- Fixed half of the lockable shoulder pivot in an artificial right arm. Datum: the chest frame's outer face, z = 0, outward positive; angles from straight down, forward positive.
- Frame: flat pad 66 across and 5 thick, with a 38.4 hole. Six M4 screws on a 48 circle, first at 30°, come from behind and stand 8 proud of the face.
- Two bearings 20 x 32 x 7 carry the turning half, at z = -14 to -7 and 4 to 11.
- A lock plunger of 4.96 slides along z at radius 26, at 180°. The ring that it enters turns at z = 11.5.
- A 3 mm stop pin on the turning half, at radius 19, reaches in to z = 9. It hangs at 30° and swings 60° back and 180° forward.
- Locked torque 68 N m. Sweat and rain.
- 20 a year.

One body has to hold bearings, lock and stop true to each other, so it is turned from 7075-T6, and only the groove and holes are milled. Bare, this alloy pits in sweat, so it is anodised black; the bearing seats and the plunger's hole have their sizes after that.

A 38 hub passes through the frame and a 60 flange, 11 thick, sits on it. Both bearing seats are bored 31.98 for a press fit, against a web with a 29 bore that gives each outer ring a 1.1 shoulder inside its chamfer. The hub keeps 3 of wall round its seat.

The plunger runs in a reamed 5 mm hole through the whole flange. At 68 N m it pushes with 2.6 kN, a mean of 48 MPa over 5 x 11, and more at the mouth; hence the strong alloy.

The stop is a curved groove, 3.2 wide and 2.5 deep, so the pin clears its floor by 0.5. Below the seat's chamfer it leaves 1.4 of metal to the bearing seat, and 1.4 to the M4 threads. The face ends at z = 11, 0.5 short of the ring.

The part in CadQuery (millimetres):

```python
"""Stator."""

import math
import cadquery as cq

EDGE = 0.4  # the chamfer on all corners that stand out
STATOR_BOLTS = dict(count=6, d=48, start=30)
LOCK_RADIUS = 26
FLEXION_RANGE, FLEXION_PIN, FLEXION_PIN_D, FLEXION_GROOVE = (-60, 180), (19, 30), 3, 2.5  # the stop pin's radius and angle; its groove's depth
STOP_PLAY = 0.2
BOTTOM, TOP = -14, 11


def polar(r, angle):
    return r * math.cos(math.radians(angle)), r * math.sin(math.radians(angle))


def stop_slot(radius, pin, first, last):
    """The way of a stop pin that swings from one angle to the other."""
    short = math.degrees(STOP_PLAY / 2 / radius)
    first, middle, last = first + short, (first + last) / 2, last - short
    outer, inner = radius + (pin + STOP_PLAY) / 2, radius - (pin + STOP_PLAY) / 2
    return (
        cq.Workplane("XY", origin=(0, 0, TOP))
        .moveTo(*polar(outer, first))
        .threePointArc(polar(outer, middle), polar(outer, last))
        .tangentArcPoint(polar(inner, last), relative=False)
        .threePointArc(polar(inner, middle), polar(inner, first))
        .tangentArcPoint(polar(outer, first), relative=False)
        .close()
        .extrude(-FLEXION_GROOVE)
    )


outside = [
    (38 / 2 - EDGE, BOTTOM), (38 / 2, BOTTOM + EDGE), (38 / 2, 0),
    (60 / 2 - EDGE, 0), (60 / 2, EDGE), (60 / 2, TOP - EDGE), (60 / 2 - EDGE, TOP),
]
inside = [
    (31.98 / 2 + EDGE, BOTTOM), (31.98 / 2, BOTTOM + EDGE), (31.98 / 2, -7),
    (29 / 2 + EDGE, -7), (29 / 2, -7 + EDGE), (29 / 2, 4 - EDGE), (29 / 2 + EDGE, 4),
    (31.98 / 2, 4), (31.98 / 2, TOP - EDGE), (31.98 / 2 + EDGE, TOP),
]
part = (
    cq.Workplane("XZ")
    .polyline(outside + inside[::-1])
    .close()
    .revolve(360, (0, 0), (0, 1))
)

radius, angle = FLEXION_PIN
part = part.cut(stop_slot(radius, FLEXION_PIN_D, *(angle + end for end in FLEXION_RANGE)))

part = (
    part.faces(">Z")
    .workplane(origin=(0, 0, 0))
    .polarArray(STATOR_BOLTS["d"] / 2, STATOR_BOLTS["start"], 360, STATOR_BOLTS["count"])
    .hole(4, 11)
)
part = (
    part.faces(">Z")
    .workplane(origin=(0, 0, 0))
    .pushPoints([(-LOCK_RADIUS, 0)])
    .hole(5, 11)
)

result = part
```
